A split camera housing in a drone must be held shut and hung in its cradle by the same piece, so that the camera comes out from below with two screws. Datum: camera centre, on top of the housing.

- Housing top: 54 mm wide, 17 mm ahead and 17 mm behind centre over its full width. It is open in the middle, 40 mm wide.
- Housing screws: four, 2.2 mm, 23 mm to each side, 12 mm ahead and behind.
- Cradle screws: two, M2.5, from below, 28 mm to each side, 1 mm ahead. Above them the cradle has bosses 9 mm long. Their heads, 4.5 mm across, pass the housing in grooves down its sides, of 2.8 mm radius round each screw's axis.
- A heat sink, 28 × 20 mm, rises through the piece. Its centre is 1 mm behind the datum, and air must pass round it.
- Cradle walls: 30.8 mm to each side.
- Load: 170 g at 5 g, about 8 N, shared by the cradle screws.
- 200 a year.

Four screws tie the two housing halves across the split, so the piece has to be stiff in its plane and need not be thick. I use 2 mm phenolic laminate, cut on the laser. It stays flat, and it does not creep under screw heads as a printed plate would.

It is a frame of 54 × 34 mm round a window of 38 × 26 mm. That leaves the heat sink 5 mm of air at each side and 2 to 4 mm at its ends. The side bars are 8 mm wide and carry the housing screws on their middle line.

Two ears, 9 mm long like the bosses, reach 30.5 mm out, which the cradle walls just allow. Each is clamped between a boss and a screw head, so its 4 N hardly bends it. Only 1.2 mm of laminate is left outside the ear's hole. All six holes are 2.6 mm.

The part in OpenSCAD (millimetres):

```openscad
/*
Camera plate. It holds the halves of the case together, and its ears take the two screws into the cradle.

y points ahead, with the camera's centre at y = 240. z points down: the plate's upper face is at z = 0, the top of the case at z = 2.
*/

$fn = 96;

LAMINATE = 2;
LEFT = 1;
RIGHT = -1;
SIDES = [LEFT, RIGHT];
CAMERA_Z = 240;
CASE_HALF = 27;
CASE_REAR = 215;
CASE_FRONT = 257;
CASE_CORNER = 8;
CAMERA_SINK = [28, 20, 15];
CASE_CHEEK = 20;
CASE_SCREW_X = 23;
CASE_SCREW_Z = [228, 252];
// the camera is screwed into its cradle through the belly opening
MOUNT_SCREW_X = 28;
MOUNT_SCREW_Z = 241;
EAR = [30.5, 9];
CASE_SCREWS = [for (side = SIDES, z = CASE_SCREW_Z) [side * CASE_SCREW_X, z]];
MOUNT_SCREWS = [for (side = SIDES) [side * MOUNT_SCREW_X, MOUNT_SCREW_Z]];

module patch(x0, x1, z, wide) {
    r = min(3.1, wide / 2 - 0.01);
    translate([(x0 + x1) / 2, z])
        offset(r = r)
            square([x1 - x0 - 2 * r, wide - 2 * r], center = true);
}

rear = CASE_REAR + CASE_CORNER;

linear_extrude(height = LAMINATE)
    difference() {
        union() {
            patch(-CASE_HALF, CASE_HALF, (rear + CASE_FRONT) / 2, CASE_FRONT - rear);
            patch(-EAR[0], EAR[0], MOUNT_SCREW_Z, EAR[1]);
        }
        patch(1 - CASE_CHEEK, CASE_CHEEK - 1, CAMERA_Z, CAMERA_SINK[1] + 6);
        for (screw = concat(CASE_SCREWS, MOUNT_SCREWS))
            translate(screw)
                circle(r = 1.3);
    }
```
